Each battery of our cargo drone sits on a tray that hangs below the deck on three of these, 960 a year in all. The tray's upper face is 100 mm below the deck's underside. The tray is 3 mm thick and the deck 4 mm, and both have 5.5 mm holes on the part's axis.

The battery with its lid weighs 15 kg. The single support at the tray's inner end takes half of it. Flown hard without a load, the aircraft can pull 3.6 g. The battery slides in from above beside the supports, and its face passes as close as 9.5 mm to their axes. It is wet and dusty there, and a tray must come off without disturbing the deck.

Half of 15 kg at 3.6 g is about 260 N, a small pull; bending and thread size set this part. It is a length of 10 mm round bar in 6061, faced to 100 mm and left bare, since this alloy resists the wet.

Both ends have an M5 thread, 14 mm deep. A screw from below frees the tray, while the one through the deck stays put. A 12 mm screw leaves 9 mm of thread engaged past the tray and 8 mm past the deck.

Ten millimetres leave a 2.5 mm wall round the thread, and 59 mm² there, so the pull alone gives under 5 MPa. The tray sags under the battery and bends the part as well. With 530 N spread evenly over the battery's length and the tray's ends held stiffly, 200 mm apart, that is at most 10 N m, or 110 MPa at the thread. 6061-T6 yields at about 240 MPa, so it holds. The end face also gives the tray a seat wider than the 5.5 mm hole. The battery still clears the surface by 4.5 mm. Both rims have a 0.5 mm chamfer. The part is the same from both ends, so it can't be fitted wrong.

The model, in build123d:

```python
"""Tray post."""

from functools import cache
from math import radians, tan
from build123d import *

PITCH = {3: 0.5, 4: 0.7, 5: 0.8, 6: 1, 8: 1.25, 16: 1.5}
LEAD_IN = 0.5
POST_D, POST_L, POST_TAP = 10, 100, 14
CENTRED_UP, CENTRED_DOWN = (Align.CENTER, Align.CENTER, Align.MIN), (Align.CENTER, Align.CENTER, Align.MAX)
Z = Vector(0, 0, 1)


def seat(point, way):
    """The place of a screw or nut that bears on point and stands out along way."""
    return Plane(origin=point, z_dir=way).location


def drill_point(d):
    return d / 2 / tan(radians(59))


@cache
def blind_hole(d, depth):
    """The room of a drilled hole, from the origin down."""
    with BuildPart() as hole:
        with BuildSketch(Plane.XZ):
            Polygon((0, 0), (0, -depth - drill_point(d)), (d / 2, -depth), (d / 2, 0), align=None)
        revolve(axis=Axis.Z)
    return hole.part


@cache
def tapped_hole(d, depth):
    """The room of a blind thread: the tap drill goes two pitches deeper."""
    with BuildPart() as hole:
        Cylinder(d / 2, depth, align=CENTRED_DOWN)
        add(blind_hole(d - PITCH[d], depth + 2 * PITCH[d]))
    return hole.part


def post(length):
    with BuildPart() as rod:
        Cylinder(POST_D / 2, length, align=CENTRED_UP)
        chamfer(rod.edges().filter_by(GeomType.CIRCLE), LEAD_IN)
        with Locations(seat((0, 0, length), Z), seat((0, 0, 0), -Z)):
            add(tapped_hole(5, POST_TAP), mode=Mode.SUBTRACT)  # M5
    return rod.part


@cache
def make_tray_post():
    return post(POST_L)


result = make_tray_post()
```
